A flat tag antenna sits on the back of a hand splint and moves from patient to patient, so it must lift off without tools and hold while the arm swings. 40 fastenings are needed a year.

Datum: middle of the antenna's straight front edge; x forward, y along the antenna; mm.

- The antenna is a T. Its board reaches from x −1.5 back to −19.5 near the middle, tapering to −8.5 at y ±46.5. A tab 18 wide runs back to x −33.5.
- The antenna's lead leaves at the rear of the tab and tugs there.
- The splint can offer a flat face within x −34 to 0 and y −10 to 24.
- The antenna should stand off the splint by a few millimetres, 5 at most.
- Sweat.

Lifting off by hand and holding again many times is what hook and loop does. The pad is a self-adhesive pair, cut closed so that both halves match, and 3 mm thick, which also gives the stand-off.

Its outline is two overlapping rectangles with 2 mm corners. One, 15 × 30 mm, lies under the front bar from y −8 to 22, where the splint can support it. The other, 20 × 17 mm, runs back under the tab to x −32. The lead tugs at the tab's rear end, and a pad under the bar alone would be peeled open from there.

Together they cover 450 + 340 − 77 = 713 mm², about 7 cm². The outline passes the board's edge by no more than a few tenths of a millimetre, so nothing sticky shows round the antenna.

The model, in CadQuery:

```python
"""Antenna pad. z = 0 is its face on the splint, and the antenna lies on its top at z = 3."""

import cadquery as cq

SEAT_CORNER = 2
ANTENNA_PAD, ANTENNA_PAD_THICK = [((-16.5, -1.5), (-8, 22)), ((-32, -12), (-8, 9))], 3


def patches(spans, radius, thick):
    """Rectangles that overlap, each from and to in x and in y, as one plate with round corners."""
    plates = [
        cq.Workplane("XY", origin=(x0, y0, 0)).box(x1 - x0, y1 - y0, thick, centered=False)
        for (x0, x1), (y0, y1) in spans
    ]
    plan = plates[0]
    for plate in plates[1:]:
        plan = plan.union(plate)
    return plan.edges("|Z").fillet(radius)


result = patches(ANTENNA_PAD, SEAT_CORNER, ANTENNA_PAD_THICK)
```
